- Closes a four-pocket pill box: each quarter opens alone, by thumbnail from its outer Y side, to at least 90°, 1,500 times.
- It fits a PP tray. Datum: centre of the tray's rim top, Z up, mm.
- Rim: 59.5 square, corners R8.75, 1.2 thick, edges rounded 0.3.
- Inner walls rise to Z 1.5: along X, 0.9 thick; along Y, 1.2 thick; at X ±27.05, 0.9 thick and 12 long. Crests on them, 0.8 along X and 1.2 along Y, rise to Z 1.85 at X 0 and ±27.05, Y ±2.35.
- Sockets Ø2.0, straight for 6 from Z 1.5 and cored on with a taper to Z −12.6, in Ø3.8 bosses at X 0 and ±25.3, Y 0; mouths countersunk 90° to Ø2.5.
- Pocket mouths, per quarter: X 0.6–26.6, Y 0.45–26.6, outer corner R5.6.
- Nubs, 5 wide at X ±14.5, reach Y ±30.66 at Z −0.3 to −0.5 and slope back to ±30.06 at Z −1.2.
- Withstands a 30 N thumb on any quarter and a 30 N pull off the tray.
- Flat 20 x 20 print field on each quarter.
- Food contact, no slides in the tool, no glue; 500,000 a year.

Four flaps that bend 1,500 times, with no slides or glue, point to one PP moulding with living hinges. It is moulded flat and gated in a dimple on the central spine, so that the melt crosses each web squarely and the print fields stay clear.

The webs are 0.3 mm thick and 1.5 mm across, between 0.9 mm plates, so only they fold. Each lid lands on the rim and the inner walls, which keeps most of the thumb's load off its web. A rib frame dips 0.6 mm into the pocket with 0.3 mm of side play, and 0.5 mm at the catch.

Each tab is a loop: two 2 mm arms leave a 6 mm window for the nub, and a 1.1 mm thick bar snaps beneath it. The window also lets steel form the bar's top.

Three pegs, 2.1 x 6 mm, press into the sockets. Their 0.4 mm chamfers find the holes, and cheeks beside the wall stiffen the spine between them.

The part in CadQuery (millimetres):

```python
"""Cover. The front left lid is drawn 75 degrees open; the part is moulded with all four flat."""

import cadquery as cq
import math

size = 60
corner_r = 9
wall = 0.9
draft = 2  # frosted outer faces
rib_draft = 0.5  # polished inner faces
shut_off_draft = 3
play = 0.3  # beside the lids' ribs and in the spine's groove
side_room = 0.5  # beside the nubs and bosses, and between rib and wall at each catch
blend_r = 0.2
lid_h = 2.4
dimple_d, dimple_h = 2.4, 0.3  # each gate breaks off below the surface
body_size = 55
rim_t = 1.2
partition_t, divider_t = 0.9, 1.2  # the divider is wider than the gap between the lids, and carries both
plate_z = lid_h - wall
lid_edge_r = 1.5
lid_gap, seat_gap = 1, 0.5  # between two lids, at the top and on the divider
spine_w = 3.2
web_l, web_t, web_land = 27.5, 0.3, 1.5  # living hinge
web_recess, relief_r = 0.1, 0.4  # above and below the web
web_z = lid_h - web_recess - web_t / 2
hinge_y = (spine_w + web_land) / 2
lid_y = spine_w / 2 + web_land
rib_t, rib_depth, rib_r, rib_inset = 0.8, 0.6, 1.5, 0.6
open_angle = 75
tab_x, tab_w, tab_t, tab_arm = 14.5, 10, 1.1, 2
tab_y = size / 2 + rim_t * math.tan(math.radians(shut_off_draft))
tab_drop = 2.4
catch = 0.6
catch_land = 0.2
peg_pitch, boss_d = 25.3, 3.8
socket_d, interference = 2, 0.1  # the sockets' core pins are matched to the pegs at the tool trial
peg_l, peg_lead = 6, 0.4


def outline(side):
    """A rounded square that runs parallel to the edge of the lids."""
    return cq.Sketch().rect(side, side).vertices().fillet(corner_r - (size - side) / 2).reset()


def make_dimple(z):
    """The recess round a gate."""
    return cq.Solid.makeCone(dimple_d / 2 - dimple_h, dimple_d / 2, dimple_h, pnt=cq.Vector(0, 0, z - dimple_h))


def make_crown():
    """The plate and skirt that the lids and the spine share."""
    crown = (
        cq.Workplane("XY")
        .placeSketch(outline(size))
        .extrude(lid_h, taper=draft)
        .faces(">Z").edges().fillet(lid_edge_r)
    )
    hollow = (
        cq.Workplane("XY")
        .placeSketch(outline(size - 2 * wall))
        .extrude(plate_z, taper=draft)
        .faces(">Z").edges().fillet(lid_edge_r - wall)
    )
    return crown.cut(hollow)


def make_frame(inset):
    """The outline of the rib frame, moved inwards by the inset."""
    side = body_size - 2 * (wall + play)
    left, right = divider_t / 2 + play + inset, side / 2 - inset
    front, back = lid_y + rib_inset + inset, side / 2 + play - side_room - inset
    return (
        cq.Sketch()
        .push([((left + right) / 2, (front + back) / 2)])
        .rect(right - left, back - front)
        .reset()
        .vertices(">X and >Y").fillet(corner_r - (size - side) / 2 - inset)
        .reset()
        .vertices("<X or <Y").fillet(rib_r - inset)
        .reset()
    )


def make_lid():
    """The back right lid, shut."""
    # Plate and skirt; the bevelled inner edge lands on the divider
    quarter = (
        cq.Workplane("XZ", origin=(0, lid_y, 0))
        .polyline([(seat_gap / 2, 0), (size, 0), (size, lid_h), (lid_gap / 2, lid_h), (seat_gap / 2, plate_z)])
        .close()
        .extrude(-size)
    )
    lid = make_crown().intersect(quarter)

    # Rib frame, which enters the pocket's mouth
    underside = cq.Workplane("XY", origin=(0, 0, plate_z))
    ribs = underside.placeSketch(make_frame(0)).extrude(-plate_z - rib_depth, taper=rib_draft)
    opening = (
        cq.Workplane("XY", origin=(0, 0, plate_z))
        .placeSketch(make_frame(rib_t))
        .extrude(-plate_z - rib_depth, taper=-rib_draft)
    )
    rib_roots = cq.selectors.BoxSelector(
        (divider_t / 2, lid_y, plate_z - 0.1), (body_size / 2, body_size / 2, plate_z + 0.1), boundingbox=True
    )
    lid = lid.union(ribs.cut(opening)).edges(rib_roots).fillet(blend_r)

    # Tab: two arms, and the bar that the thumbnail lifts, with a lead-in of 31 degrees
    arm_offset = (tab_w - tab_arm) / 2
    root, face = (size - wall) / 2, tab_y + tab_t
    arm = (
        cq.Workplane("YZ", origin=(tab_x - arm_offset, 0, 0))
        .polyline([(root, 0), (size / 2, 0), (tab_y, -rim_t), (face, -rim_t), (face, 0), (root, plate_z)])
        .close()
        .extrude(tab_arm / 2, both=True)
    )
    bar = (
        cq.Workplane("YZ", origin=(tab_x, 0, 0))
        .polyline([
            (tab_y, -rim_t),
            (tab_y, -rim_t - catch_land),
            (tab_y + catch, -tab_drop),
            (face, -tab_drop),
            (face, -rim_t),
        ])
        .close()
        .extrude(tab_w / 2, both=True)
        .faces("<Z").edges("|X").fillet(blend_r)
    )
    return lid.union(arm).union(arm.translate((2 * arm_offset, 0, 0))).union(bar)


def make_spine():
    spine = (
        make_crown()
        .intersect(cq.Workplane("XY").box(size, spine_w, lid_h, centered=(True, True, False)))
        .cut(make_dimple(lid_h))
    )

    # Cheeks, which straddle the partition between the bosses
    cheeks = (
        cq.Workplane("XY", origin=(0, 0, plate_z))
        .rarray(peg_pitch, partition_t + play + rib_t, 2, 2)
        .rect(peg_pitch - boss_d - 2 * side_room, rib_t)
        .extrude(-plate_z, taper=draft)
    )

    # Pegs
    pegs = (
        cq.Workplane("XY", origin=(0, 0, plate_z))
        .pushPoints([(-peg_pitch, 0), (0, 0), (peg_pitch, 0)])
        .circle((socket_d + interference) / 2)
        .extrude(-peg_l)
    )
    peg_roots = cq.selectors.BoxSelector((-size / 2, -0.5, plate_z - 0.1), (size / 2, 0.5, plate_z + 0.1))
    return (
        spine.union(cheeks)
        .union(pegs)
        .edges("%CIRCLE").edges(peg_roots).fillet(blend_r)
        .faces("<Z").edges().chamfer(peg_lead)
    )


def make_flap(lifted):
    """The back right lid on its living hinge, folded up by so many degrees."""
    hinge = (0, hinge_y, lid_h), (1, hinge_y, lid_h)
    web = cq.Workplane("XZ", origin=(lid_gap / 2, spine_w / 2, web_z)).rect(web_l, web_t, centered=(False, True))
    if lifted:
        bend_r = web_land / 2 / math.tan(math.radians(lifted / 2)) + lid_h - web_z
        web = web.revolve(lifted, (0, bend_r, 0), (1, bend_r, 0))
    else:
        web = web.extrude(-web_land)

    # the edges of spine and lid
    spine_edge = cq.Workplane("XY", origin=(lid_gap / 2, spine_w / 2 - web_t, plate_z)).box(
        web_l, web_t, wall, centered=False
    )
    lid_edge = cq.Workplane("XY", origin=(lid_gap / 2, lid_y, plate_z)).box(web_l, web_t, wall, centered=False)
    flap = web.union(spine_edge).union(lid_edge.rotate(*hinge, lifted))

    middle = cq.Vector((lid_gap + web_l) / 2, hinge_y, lid_h)

    def distance(edge):
        return (edge.Center() - middle).Length

    flap = flap.edges("|X").sort(distance)[2:4].fillet(0.8 * web_recess)  # roots above the web
    flap = flap.edges("|X").sort(distance)[6:8].fillet(relief_r)  # roots below it
    return flap.union(make_lid().rotate(*hinge, lifted))


lifted = open_angle

shut = make_flap(0)
cover = (
    make_spine()
    .union(shut)
    .union(shut.mirror("YZ"))
    .union(shut.mirror("XZ"))
    .union(make_flap(lifted).rotate((0, 0, 0), (0, 0, 1), 180))
)

result = cover
```
